This arm carries a lamp out to one side of a drone and hides its wires. Datum: the floor of the socket on the drone; distances run outward along the axis.

- Drone socket: bore 8.2 mm at the floor, 8.4 mm at the mouth, 9 mm deep.
- Lamp socket: bore 8.2 mm, 9 mm deep, its floor at 37.8 mm.
- A cone-point M3 set screw comes from below in the middle of each socket, 4.5 mm from its floor. The lamp must not turn or pull out, and must come off for repair.
- Inside: two 1.3 mm wires and one 1 mm lead.
- Hard landing: 50 N downward at 70.3 mm.
- Outdoors, wet.
- 4,000 a year.

Two round sockets and a wire channel call for plain tube, cut to length. 8 x 1 mm is a stock size: it slides into the 8.2 mm bores and leaves 6 mm for the wires.

The length is 36.8 mm, which leaves 0.5 mm at each end, so the tube never bottoms in both sockets at once. A 2.4 mm hole through the lower wall, 4 mm from each end, takes the tip of each set screw. The cone seats in the hole's edge, so it fixes both angle and depth, and no glue is needed.

In a hard landing the worst place is the inner hole, 65.8 mm from the load. If the full 3,290 N mm reached it, the holed section's 23.6 mm³ would see 139 MPa. 6061-T6 yields at about 240 MPa. Anodising protects it outdoors.

CAD program (CadQuery, mm):

```python
"""Side tube, along x toward the lamp, z up. x = 0 is its inner end, 0.5 mm out from the floor of the drone's socket."""

import cadquery as cq

TUB_W = 66
TUB_L = 120
TUB_Y = 11
POD_OUT = 108
NECK_FROM = -41.5
SOCKET = 9
TUBE_D = 8
TUBE_WALL = 1
TUBE_END = 0.5
LOCK_IN = SOCKET / 2
LOCK_HOLE = 2.4
SOCKET_GAPS = (2.7, 2.7, 1)
SOCKET_END = 2

TUB_WALLS = (TUB_W / 2, TUB_W / 2, TUB_L / 2 - TUB_Y)  # from the middle toward each pod
TUBE_FROM = [w + gap + SOCKET_END for w, gap in zip(TUB_WALLS, SOCKET_GAPS)]  # the sockets' floors
TUBE_TO = POD_OUT + NECK_FROM + SOCKET

start = TUBE_FROM[0]

length, lock = TUBE_TO - start - 2 * TUBE_END, LOCK_IN - TUBE_END
tube = (
    cq.Workplane("YZ")
    .circle(TUBE_D / 2)
    .circle(TUBE_D / 2 - TUBE_WALL)
    .extrude(length)
)
lock_holes = (
    cq.Workplane("XY")
    .pushPoints([(lock, 0), (length - lock, 0)])
    .circle(LOCK_HOLE / 2)
    .extrude(-TUBE_D)
)

result = tube.cut(lock_holes)
```
